Two of these work back to back in one cross bore of a small gripper, each pushing a jaw's tail outward. Distances are from the bore's centre. The bore is 12 mm in diameter, hard anodised, and straight out to 8.5 mm on each side. Air at up to 7 bar enters at the centre through a 3 mm hole and must get between the pair even when they are fully in. Each carries a U-cup seal of 9 x 12 x 2 mm. The tail's rounded steel pad, 3.2 mm in radius, waits at 8 mm and moves out 3.8 mm, while its contact wanders from 1.5 mm off the bore's axis nearly onto it. The force is 79 N at 7 bar. With about 1.6 million strokes a year in grease, 3,000 pieces are needed yearly.

Acetal runs against an anodised bore without a guide ring, so one turned piece is enough. At 11.9 mm it has 0.05 mm of play all round, and its 7.9 mm length fills the space from the centre to the jaw's pad.

The seal groove is 9 mm in diameter and runs from 1.8 to 4.1 mm behind the inner end. When the piston is in, the seal lies outside the air hole's edge at 1.5 mm. After 3.8 mm of stroke the groove ends 8.0 mm from the centre, still in the straight bore.

A pip about 4 mm wide and 0.7 mm high on the inner end holds the pair apart, so air reaches both faces at once. The outer end tapers to a flat nose of 5.5 mm, which keeps the pad's contact on the flat through the whole stroke.

The model, in build123d:

```python
"""Piston. z = 0 is the pip's end face, 0.1 mm from the bore's centre when the piston is in; +z points outward. The pip keeps the two pistons apart so that air gets between them; the nose pushes the jaw's tail."""

from build123d import *

EDGE = 0.3
BORE_D = 12
PISTON_D, PISTON_L = BORE_D - 0.1, 7.9
PIP_D, PIP_H = 4, 0.7
GROOVE_AT, GROOVE_W, GROOVE_D = 1.8, 2.3, 9
PISTON_SKIRT, PISTON_NOSE_D = 6.4, 5.5


def half_section(points):
    """The (radius, z) outline of a round piece, as a sketch to revolve about z."""
    with BuildSketch(Plane.XZ) as section:
        Polygon(*points, align=None)
    return section.sketch


outer, root = PISTON_D / 2, GROOVE_D / 2
with BuildPart() as piston:
    revolve(half_section([
        (0, 0), (PIP_D / 2, 0), (PIP_D / 2 + PIP_H, PIP_H), (outer - EDGE, PIP_H), (outer, PIP_H + EDGE), (outer, GROOVE_AT), (root, GROOVE_AT),
        (root, GROOVE_AT + GROOVE_W), (outer, GROOVE_AT + GROOVE_W), (outer, PISTON_SKIRT), (PISTON_NOSE_D / 2, PISTON_L), (0, PISTON_L)]), Axis.Z)

result = piston.part
```
